A pneumatic cylinder lifts the carriage of a manipulator arm. Its piston rod needs a guide where it leaves the top cap.

- Rod: steel, ground to 39.94 mm; hard chrome then adds a few hundredths.
- Seat: a 46.00 mm bore in an aluminium cap, with a 1 mm lead-in. There is 67 mm of length between the cap's inner end and the rod wiper.
- Motion: 200 mm stroke, up to 60 mm/s, two shifts.
- Side load: up to 1 kN, from friction in the hinges at both ends.
- The rod side is open to the air through a silencer. Only assembly grease lubricates it.
- The guide must stay put without screws and be replaceable.
- Quantity: 60 a year.

Slow sliding on chrome with little grease suits phosphor bronze. The bush is turned from bar, with bore and outside in one set-up so that they run true to each other.

It is 50 mm long, within the 67 mm available. At 1 kN the pressure is 1,000 / (40 × 50) = 0.5 MPa, very low for bronze, so wear should be slow. The length also steadies the rod when the piston is close below it.

The outside is 46.08 mm, a press of 0.08 mm in the aluminium, which holds it without a screw. Pressing closes the bore by about 0.05 mm, so it is turned to 40.08 mm. That leaves about 0.09 mm over the ground rod, of which the chrome takes its share. Chamfers of 0.7 mm at all edges start the bush into its seat and the rod into the bush.

The model, in FreeCAD:

```python
"""Rod bush. The bore leaves room for closing in and for the chrome on the rod."""

import FreeCAD as App
import Part
from FreeCAD import Vector

EDGE = 0.5
ROD_D = 40
ROD_BUSH_D = 46
ROD_BUSH_L = 50
ROD_BUSH_PRESS = 0.08


def half_section(*corners):
    """Half the section of a round piece from its corners (diameter, z) or (diameter, z, chamfer)."""
    corner_points = [Vector(corner[0] / 2, 0, corner[1]) for corner in corners]
    points = []
    for i, corner in enumerate(corners):
        p = corner_points[i]
        if len(corner) == 3:
            size = corner[2]
            to_previous = (corner_points[i - 1] - p).normalize()
            to_next = (corner_points[(i + 1) % len(corners)] - p).normalize()
            points += [p + to_previous * size, p + to_next * size]
        else:
            points.append(p)
    return Part.Face(Part.makePolygon(points + [points[0]]))


def ring_section(bore, d, length, edge=EDGE):
    return half_section((bore, 0, edge), (d, 0, edge), (d, length, edge), (bore, length, edge))


bore = ROD_D + ROD_BUSH_PRESS
d = ROD_BUSH_D + ROD_BUSH_PRESS
length = ROD_BUSH_L
edge = 0.7

ring = ring_section(bore, d, length, edge).revolve(Vector(0, 0, 0), Vector(0, 0, 1), 360)

result = ring
Part.show(result)
```
